This is the frame of an axial fan, 172 mm round and 51 mm deep, for damp air up to 65 °C. It bolts to a cabinet by six M4 screws and nuts on a 162 mm circle at the inlet, or six M4 screws on 178 mm at the outlet, all in line. From the outlet face, two 19 × 6 mm ball bearings start at 5 and 27 mm, each pushed toward the other with 16 N onto a 19 mm bore circlip. The stator (bore 24.05 mm, height 14 mm, about 10 W of heat) rests at 21.5 mm. Below it hangs a 66 mm board with parts down to 4.1 mm and a 2.7 mm notch 20° from the lead. The five-bladed rotor, 147 mm across, starts at 17 mm. The lead has four 1.5 mm cores, a fitted 6.85 × 10.8 mm plug, and a 2.5 mm cable tie. We need 50,000 a year, light enough for a 1 kg fan.

Ring, struts, motor base and bearing tube are one die casting in aluminium A380, which is light and leads the stator's heat into the air. Four slides form the outside, so ears and pads have flanks that spread by 17 degrees. It is powder-coated with the seats masked.

The tube is 24 mm outside, with a shoulder for the stator. It is bored 18.99 mm right through, so both bearings share one axis; two grooves take the circlips that serve as shoulders. The base ends at 15.5 mm, 1.5 mm short of the rotor.

Four struts against five blades keep the blades from passing struts in pairs. One strut is a channel with a 7.4 mm slot, which lets the plug through, and has a notch and saddle for the tie. A rib in the base enters the board's notch.

The 162 mm circle lies in the flared inlet, so seats stand there. Flutes behind them clear the M4 washers, and thin the wall to about 1.4 mm.

CAD program (FreeCAD, mm):

```python
"""Housing."""

import math
import FreeCAD as App
import Part
from FreeCAD import Vector

DEPTH, FLANGE_R, WALL_R, RIM = 50.8, 86, 78, 3.3
RIB_R, RIB_Z = 81, (16, 28.5)
RAMP = (7.5, 17)  # the second rib rises between these distances from each flute
FIXINGS, FIXING_D = 6, 4.5  # M4 clearance, evenly spaced
PAD_R, PAD_Z, PAD_NOSE = 81, 43, 5.1  # the 162 bolt circle of round 172 fans
EAR_R, EAR_Z, EAR_NOSE = 89, 7, 5  # the cabinet's 178 bolt circle
FLANK = 17  # ears and pads spread enough for four slides to draw
BLEND, SEAT_W, SEAT_DEPTH = 2.5, 10.5, 0.7
FLUTE_Z, FLUTE_R, FLUTE_DEPTH = 25.5, 7.5, 1.6  # takes an M4 washer, ISO 7089
ARROW_AT, ARROW_Z, ARROW_OFF, ARROW_HIGH = 120, 37, 11.5, 0.6
BORE_R, MOUTH_R, OUTLET_R, PARTING = 74.5, 83, 77.5, 8.5
BACK, FLOOR, BASE_R, BASE_TOP = 1, 3, 36.3, 15.5
STRUTS, STRUT_TOP, CHANNEL_AT, CHANNEL_END, CHANNEL_W = 4, 10.5, 20, 21, 7.4
STRUT_T, STRUT_W, TIE_X, TIE_W, TIE_Z, SADDLE_Z = 4, 12.4, 66, 2.5, 6.3, 5
TUBE_D, TUBE_TOP, TUBE_LEAD, SEAT_D = 24, 38.5, 0.5, 18.99  # the seats are 19 M7
INDEX_AT, INDEX_R, INDEX_W = 20, 34, 2  # the rib that sets the board's angle, from the channel
BEARING_W = 6
BEARING_Z = (5, 27)
BORE_GROOVE_D, BORE_GROOVE_W, BORE_CLIP_T = 20, 1.1, 1  # DIN 472, size 19
STACK_Z = 21.5
BORE_CLIP_Z = (BEARING_Z[0] + BEARING_W, BEARING_Z[1] - BORE_CLIP_T)
BORE_GROOVE_Z = (BORE_CLIP_Z[0] + BORE_CLIP_T - BORE_GROOVE_W, BORE_CLIP_Z[1])  # each clip bears on its groove's inner flank
AXIS = Vector(0, 0, 0), Vector(0, 0, 1)


def polar(r, angle):
    return Vector(r * math.cos(math.radians(angle)), r * math.sin(math.radians(angle)), 0)


def outline(*corners):
    """A polygon; a corner's third number is its radius."""
    points = [Vector(c[0], c[1], 0) for c in corners]
    bends = []
    for i, corner in enumerate(corners):
        point = points[i]
        if len(corner) == 2:
            bends.append((point,))
            continue
        radius = corner[2]
        back = (points[i - 1] - point).normalize()
        ahead = (points[(i + 1) % len(points)] - point).normalize()
        half = back.getAngle(ahead) / 2
        reach = radius / math.tan(half)
        middle = point + (back + ahead).normalize() * (radius / math.sin(half) - radius)
        bends.append((point + back * reach, middle, point + ahead * reach))
    edges = []
    for i, bend in enumerate(bends):
        edges.append(Part.LineSegment(bends[i - 1][-1], bend[0]).toShape())
        if len(bend) == 3:
            edges.append(Part.Arc(*bend).toShape())
    return Part.Face(Part.Wire(edges))


def across(face, origin):
    """A face moved to a plane across x, with its own x along y and its y along z."""
    return face.rotated(Vector(0, 0, 0), Vector(1, 1, 1), 120).translated(origin)


def turned(*corners):
    """An outline in (r, z), revolved about the axis."""
    return outline(*corners).rotated(Vector(0, 0, 0), Vector(1, 0, 0), 90).revolve(*AXIS, 360)


def bar(x0, x1, *half):
    """A prism along x, whose section is symmetric about y = 0."""
    section = outline(*half, *[(-c[0], *c[1:]) for c in reversed(half)])
    return across(section, Vector(x0, 0, 0)).extrude(Vector(x1 - x0, 0, 0))


def rectangle(length, width, z):
    x, y = length / 2, width / 2
    return Part.makePolygon([Vector(-x, -y, z), Vector(x, -y, z), Vector(x, y, z), Vector(-x, y, z), Vector(-x, -y, z)])


def slot(length, width, z):
    x, y = (length - width) / 2, width / 2
    a, b, c, d = Vector(-x, -y, z), Vector(x, -y, z), Vector(x, y, z), Vector(-x, y, z)
    return Part.Wire([
        Part.LineSegment(a, b).toShape(),
        Part.Arc(b, Vector(length / 2, 0, z), c).toShape(),
        Part.LineSegment(c, d).toShape(),
        Part.Arc(d, Vector(-length / 2, 0, z), a).toShape(),
    ])


def around(body, count=FIXINGS, first=0):
    """Copies of a body, evenly spaced about the axis."""
    return [body.rotated(*AXIS, i * 360 / count) for i in range(first, count)]


def lobes(centre, nose, height):
    """The ears or the pads: round noses on flanks that spread toward the wall."""
    apex, root = centre + nose / math.sin(math.radians(FLANK)), BORE_R - 5
    half = (apex - root) * math.tan(math.radians(FLANK))
    return around(outline((root, -half), (apex, 0, nose), (root, half)).extrude(Vector(0, 0, height)))


def blended_lobes(centre, nose, height, flange):
    """Ears or pads that stand on a flange and blend into it."""
    body = Part.makeCylinder(FLANGE_R + 20, RIM - 0.2).fuse(lobes(centre, nose, height)).removeSplitter()
    feet = [e for e in body.Edges if RIM - 0.3 < e.CenterOfMass.z < RIM and e.Length < 100]
    return body.makeFillet(BLEND, feet).common(flange)


def rib(z):
    return turned((WALL_R - 0.5, z - 3), (WALL_R + 0.6, z - 0.95, 2), (RIB_R, z - 0.6, 0.5),
                  (RIB_R, z + 0.6, 0.5), (WALL_R + 0.6, z + 0.95, 2), (WALL_R - 0.5, z + 3))


def drum():
    """The wall and both flanges, before the air bore."""
    return turned((0, 0), (FLANGE_R, 0), (FLANGE_R, RIM), (WALL_R, RIM + 0.8, 3.5), (WALL_R, DEPTH - RIM - 1, 5),
                  (FLANGE_R, DEPTH - RIM), (FLANGE_R, DEPTH, 0.6), (0, DEPTH))


def channel():
    """The room for the lead, open toward the outlet; the plug passes through the window that it leaves in the base."""
    room = bar(CHANNEL_END - 1, FLANGE_R + 1, (CHANNEL_W / 2 + 0.5, -1), (CHANNEL_W / 2, PARTING, 0.8))
    end = Part.makeBox(5, 30, 30, Vector(-5, -15, -15))
    end = end.rotated(Vector(0, 0, 0), Vector(0, 1, 0), math.degrees(math.atan(0.06)))
    return room.cut(end.translated(Vector(CHANNEL_END, 0, FLOOR))).rotated(*AXIS, CHANNEL_AT)


def housing_blank():
    """The housing without its bearing tube and screw holes."""
    foot, crest = (WALL_R**2 - RAMP[0] ** 2) ** 0.5 - 0.1, (RIB_R**2 - RAMP[1] ** 2) ** 0.5
    gap = outline(
        (BORE_R, -RAMP[0]), (foot, -RAMP[0]), (2 * crest - foot, RAMP[0] - 2 * RAMP[1]), (FLANGE_R, 0),
        (2 * crest - foot, 2 * RAMP[1] - RAMP[0]), (foot, RAMP[0]), (BORE_R, RAMP[0]),
    ).extrude(Vector(0, 0, DEPTH))
    broken_rib = rib(RIB_Z[1]).cut(around(gap))

    arrow = outline((-4, -0.7), (0.5, -0.7), (0.5, -2.2), (4, 0), (0.5, 2.2), (0.5, 0.7), (-4, 0.7))
    arrows = []
    for y, angle in ((ARROW_OFF, 0), (-ARROW_OFF, -90)):  # rotation, air flow
        prism = across(arrow.rotated(*AXIS, angle), Vector(BORE_R, y, ARROW_Z)).extrude(polar(5, FLANK))
        arrows.append(prism.common(Part.makeCylinder(WALL_R + ARROW_HIGH, DEPTH)).rotated(*AXIS, ARROW_AT))

    saddle_high = PARTING + 0.2 - SADDLE_Z
    draft = saddle_high * math.tan(math.radians(3))
    saddle = Part.makeLoft([
        rectangle(TIE_W + 0.5 - 2 * draft, CHANNEL_W + 1 - 2 * draft, 0),
        rectangle(TIE_W + 0.5, CHANNEL_W + 1, saddle_high),
    ], True)
    saddle = saddle.makeFillet(0.6, [e for e in saddle.Edges if e.CenterOfMass.z < 0.01])
    saddle = saddle.translated(Vector(TIE_X, 0, SADDLE_Z))

    inlet_flange = Part.makeCylinder(FLANGE_R, DEPTH - PAD_Z + 1, Vector(0, 0, 1))
    outlet_flange = Part.makeCylinder(FLANGE_R, EAR_Z + 1).fuse(lobes(EAR_R, EAR_NOSE, EAR_Z + 1)).removeSplitter()
    corners = [e for e in outlet_flange.Edges
               if abs(math.hypot(e.CenterOfMass.x, e.CenterOfMass.y) - FLANGE_R) < 0.01]
    outlet_flange = outlet_flange.makeFillet(BLEND, corners)

    housing = drum().fuse(rib(RIB_Z[0])).fuse(broken_rib).fuse(arrows)
    # Flutes for the nuts
    flute = turned((0, 0), (FLUTE_R - 2, 0), (FLUTE_R, 1.2), (FLUTE_R, PAD_Z - FLUTE_Z), (0, PAD_Z - FLUTE_Z))
    housing = housing.cut(around(flute.translated(Vector(WALL_R - FLUTE_DEPTH + FLUTE_R, 0, FLUTE_Z))))
    # Ears on the outlet flange, pads on the inlet flange
    housing = housing.fuse(blended_lobes(EAR_R, EAR_NOSE + 0.1, EAR_Z, outlet_flange))
    pads = blended_lobes(PAD_R, PAD_NOSE, DEPTH - PAD_Z, inlet_flange)
    housing = housing.fuse(pads.rotated(Vector(0, 0, 0), Vector(1, 0, 0), 180).translated(Vector(0, 0, DEPTH)))
    # Air bore with its bell mouth
    housing = housing.cut(turned((0, 0), (OUTLET_R, 0), (BORE_R, PARTING), (BORE_R + 0.6, DEPTH, MOUTH_R - BORE_R - 0.6),
                                 (FLANGE_R, DEPTH), (FLANGE_R, DEPTH + 1), (0, DEPTH + 1)))
    # Screw seats in the bell mouth
    seat_high = DEPTH - PAD_Z - 1 - SEAT_DEPTH
    seat = turned((0, 0), (4.6, 0), (4.2, seat_high), (0, seat_high)).translated(Vector(PAD_R, 0, PAD_Z + 1))
    housing = housing.fuse(around(seat))
    recess = Part.makeBox(14, SEAT_W, 1, Vector(PAD_R - 7, -SEAT_W / 2, DEPTH - SEAT_DEPTH))
    housing = housing.cut(around(recess))
    # Motor base, struts and the channel strut
    housing = housing.fuse(turned((0, BACK), (BASE_R - 0.3, BACK, 1), (BASE_R, PARTING), (BASE_R - 0.2, BASE_TOP),
                                  (BASE_R - 2.3, BASE_TOP), (BASE_R - 2.9, FLOOR, 1.5), (0, FLOOR)))
    strut = bar(BASE_R - 1.5, OUTLET_R, (STRUT_T / 2 - 0.7, BACK, 0.8), (STRUT_T / 2, PARTING), (STRUT_T / 2 - 0.6, STRUT_TOP, 1.2))
    housing = housing.fuse(around(strut.rotated(*AXIS, CHANNEL_AT), STRUTS, first=1))
    channel_strut = bar(BASE_R - 2.2, OUTLET_R, (STRUT_W / 2 - 0.3, BACK), (STRUT_W / 2, PARTING), (STRUT_W / 2 - 0.4, STRUT_TOP, 1.5))
    housing = housing.fuse(channel_strut.rotated(*AXIS, CHANNEL_AT)).cut(channel())
    # The cable tie runs in a notch, and draws the cores onto a saddle that stands above it
    notch = Part.makeBox(TIE_W + 0.5, STRUT_W + 2, TIE_Z, Vector(TIE_X - (TIE_W + 0.5) / 2, -(STRUT_W + 2) / 2, 0))
    housing = housing.cut(notch.rotated(*AXIS, CHANNEL_AT)).fuse(saddle.rotated(*AXIS, CHANNEL_AT))
    # The rib in the board's notch
    index_high = BASE_TOP - FLOOR + 0.5
    spread = index_high * math.tan(math.radians(1.5))
    index = Part.makeLoft([slot(4 + 2 * spread, INDEX_W + 2 * spread, 0), slot(4, INDEX_W, index_high)], True)
    index = index.translated(Vector(INDEX_R - 0.5, 0, FLOOR - 0.5))
    return housing.fuse(index.rotated(*AXIS, CHANNEL_AT + INDEX_AT))


def tube(seat, bore):
    """The bearing tube and the room inside it, from the outlines of stator seat and bearing bore."""
    shoulder = TUBE_D / 2 + 1
    return (turned((0, FLOOR - 1), (shoulder + 2, FLOOR - 1), (shoulder + 2, FLOOR), (shoulder + 0.4, FLOOR, 1.2), *seat, (0, seat[-1][1])),
            turned((0, 0), (SEAT_D / 2 + 1, 0), (SEAT_D / 2, FLOOR), *bore, (0, bore[-1][1])))


outside, inside = tube([(TUBE_D / 2 + 1, STACK_Z), (TUBE_D / 2, STACK_Z), (TUBE_D / 2, TUBE_TOP - TUBE_LEAD), (TUBE_D / 2 - TUBE_LEAD, TUBE_TOP)],
                       [(SEAT_D / 2, TUBE_TOP - TUBE_LEAD), (SEAT_D / 2 + TUBE_LEAD, TUBE_TOP)])
housing = housing_blank().fuse(outside).cut(inside)
for z in BORE_GROOVE_Z:
    housing = housing.cut(Part.makeCylinder(BORE_GROOVE_D / 2, BORE_GROOVE_W, Vector(0, 0, z)))
ear_holes = around(Part.makeCylinder(FIXING_D / 2, EAR_Z, Vector(EAR_R, 0, 0)))
pad_holes = around(Part.makeCylinder(FIXING_D / 2, DEPTH - PAD_Z, Vector(PAD_R, 0, PAD_Z)))

result = housing.cut(ear_holes).cut(pad_holes).removeSplitter()
Part.show(result)
```
